The blades of a robotic mower swing freely on this screw. Each blade is 0.8 mm thick with a 5.8 mm hole, and must fold back when it meets a stone, then swing out again.

Zero is the flat mounting face on the rotor arm. A brass insert, M4 × 0.7, lies flush with it and is 4.7 mm long. Its first 0.9 mm is counterbored to 4.2 mm; the hole behind it ends at 6 mm.

At 3,000 rpm the blade pulls sideways with about 13 N, with sharp knocks on top. The head runs through grass close to the ground, so keep it low. The owner changes blades with a hand tool. Wet grass and grit; 80,000 a year.

The blade must stay loose while the screw is tight, so this is a shoulder screw. The shoulder is 1.2 mm long, which leaves the blade 0.4 mm of end play, and 5.5 mm across, 0.3 mm less than its hole. Grit can work its way out.

The shoulder seats on the brass rim round the counterbore, and the tightening force goes there, not into the blade. The thread stops one pitch, 0.7 mm, below it; the counterbore covers that run-out. With 5 mm below the shoulder the screw fills the insert, engages 3.8 mm of thread and stays 1 mm off the bottom.

The head is 8 mm across, so it overlaps the blade's hole by 1.1 mm all round, and only 2.6 mm high. A 3 mm hexagon socket, 2 mm deep, keeps it smooth outside.

For 80,000 a year I cold-head it from boron steel and roll the thread. Hardening to class 8.8 covers the knocks; zinc plating resists the wet.

A plain thread would not stay tight here. So short a screw hardly stretches: a few thousandths of a millimetre of settling under the knocks take its preload, and if it then backs out, the blade flies off. So a nylon locking patch goes on the thread after plating, from 1.5 to 4 mm below the shoulder. All of it sits in the brass thread, where it grips even without preload, and the last millimetre of the screw stays bare, to start easily. The patch wears each time the screw is turned, so I ask for new screws to be packed with each set of blades.

CAD program (OpenSCAD, mm):

```openscad
// Blade screw. A shoulder screw M4; its shoulder bears on z = 0. A nylon patch, not drawn, locks the thread from z = -4 to -1.5.

$fn = 96;
eps = 0.01;

LEAD_IN = 0.4;
CHAMFER = 0.5;
SHOULDER_D = 5.5;
SHOULDER_L = 1.2;
BLADE_SCREW_HEAD = [8, 2.6];  // diameter, height
BLADE_SCREW_L = 5;
BLADE_THREAD = [4, 0.7];      // diameter, pitch
BLADE_SOCKET = [3, 2];        // across flats, depth

d = BLADE_THREAD[0];
pitch = BLADE_THREAD[1];
flats = BLADE_SOCKET[0];
deep = BLADE_SOCKET[1];
r = BLADE_SCREW_HEAD[0] / 2;
top = SHOULDER_L + BLADE_SCREW_HEAD[1];
rolling_r = (d - 0.65 * pitch) / 2;

// From the rolling diameter over shoulder and head to the axis, as radius and z.
blade_screw_head = [
    [rolling_r, 0],
    [SHOULDER_D / 2, 0],
    [SHOULDER_D / 2, SHOULDER_L],
    [r, SHOULDER_L],
    [r, top - CHAMFER],
    [r - CHAMFER, top],
    [0, top]
];

module blade_screw() {
    difference() {
        rotate_extrude()
            polygon(concat([
                [0, -BLADE_SCREW_L],
                [d / 2 - LEAD_IN, -BLADE_SCREW_L],
                [d / 2, LEAD_IN - BLADE_SCREW_L],
                [d / 2, -pitch],
                [rolling_r, -pitch]
            ], blade_screw_head));
        translate([0, 0, top - deep])
            cylinder(h = deep + eps, r = flats / 2 / cos(30), $fn = 6);
    }
}

blade_screw();
```
